A 200 g fighting robot strikes with this blade, which spins flat above its body at 14,500 rpm while the robot drives at 1.16 m/s.
- Shaft: M5, standing 14 mm above a toothed seat of Ø11. A Ø15 x 1 washer and a 5 mm high nut must also fit on it.
- Reach: the robot's front edge is 21.3 mm from the axis, and the blade must strike at least 10 mm ahead of it. The space within 60 mm of the axis is free.
- Energy: at least 10 J with the motor's rotor.
- Hits: about 600 N at the tip for a millisecond, against steel or plastic.
- Balance: centre of mass on the axis.
- A lock pin, 5 mm wide and 3 mm thick radially, must pass through it 18.8 mm from the axis.
- Mass: 35 g at most.
- Quantity: one a year.

One arm bites deeper than two: at 242 turns a second the robot advances 4.8 mm between passes, and a two-armed bar would get half of that.

The tip radius is 35 mm, which reaches 13.7 mm past the front edge. Opposite the arm is a counterweight of radius 26.5, far enough inside the tip circle to leave the bite free. A 9.5 mm hole at radius 17.5 brings the centre of mass on to the axis, and the lock pin passes through it.

I cut it by laser from 4 mm wear plate of 450 HB, which comes hard and needs no heat treatment. The bore is cut small, then drilled and reamed to 5.05 mm for the shaft. Tumbling takes off the burr.

The arm narrows to 10 mm and widens to 16 at the tip, where mass stores most energy. Near radius 14, 600 N x 21 mm over 75 mm³ is about 170 MPa, far below yield. Fillets of 4 mm join arm and counterweight to the hub.

The model, in build123d:

```python
"""Blade."""

from math import hypot
from build123d import *

BLADE_T = 4
BLADE_BORE, BORE_CHAMFER = 5.05, 0.3  # reamed for the M5 shaft
BLADE_HUB_R = 10.5
TIP_R = 35
WAIST_X, WAIST_W, FLANK_R = 19, 10, 39
WEIGHT_R = 26.5
SCOOP_X, SCOOP_Y, SCOOP_R = -1.5, 22.5, 16.5
TRIM_X, TRIM_D = -17.5, 9.5  # the hole that brings the centre of mass on to the axis
ROOT_R = 4
HORN_R = 0.4

with BuildSketch() as arm:
    Circle(TIP_R)
    Rectangle(TIP_R + 1, 2 * BLADE_HUB_R, align=(Align.MIN, Align.CENTER), mode=Mode.INTERSECT)
    with Locations((WAIST_X, 0)), GridLocations(0, WAIST_W + 2 * FLANK_R, 1, 2):
        Circle(FLANK_R, mode=Mode.SUBTRACT)
    with Locations((BLADE_HUB_R / 2, 0)):
        Rectangle(TIP_R, TIP_R, align=(Align.MIN, Align.CENTER), mode=Mode.INTERSECT)
with BuildSketch() as counterweight:
    Circle(WEIGHT_R)
    with Locations((SCOOP_X, 0)), GridLocations(0, 2 * SCOOP_Y, 1, 2):
        Circle(SCOOP_R, mode=Mode.SUBTRACT)
    Rectangle(2 * WEIGHT_R, 3 * WEIGHT_R, align=(Align.MAX, Align.CENTER), mode=Mode.INTERSECT)
with BuildPart() as blade:
    with BuildSketch() as outline:
        Circle(BLADE_HUB_R)
        add(arm.sketch)
        add(counterweight.sketch)
        fillet([v for v in outline.vertices() if abs(hypot(v.X, v.Y) - BLADE_HUB_R) < 0.01], ROOT_R)
        fillet([v for v in outline.vertices() if v.X < 0 and abs(v.Y) > BLADE_HUB_R + ROOT_R], HORN_R)
    extrude(amount=BLADE_T)
    with Locations((TRIM_X, 0)):
        Hole(TRIM_D / 2)
    with Locations(Rot(180, 0, 0)):
        CounterSinkHole(BLADE_BORE / 2, BLADE_BORE / 2 + BORE_CHAMFER, counter_sink_angle=90)

result = blade.part
```
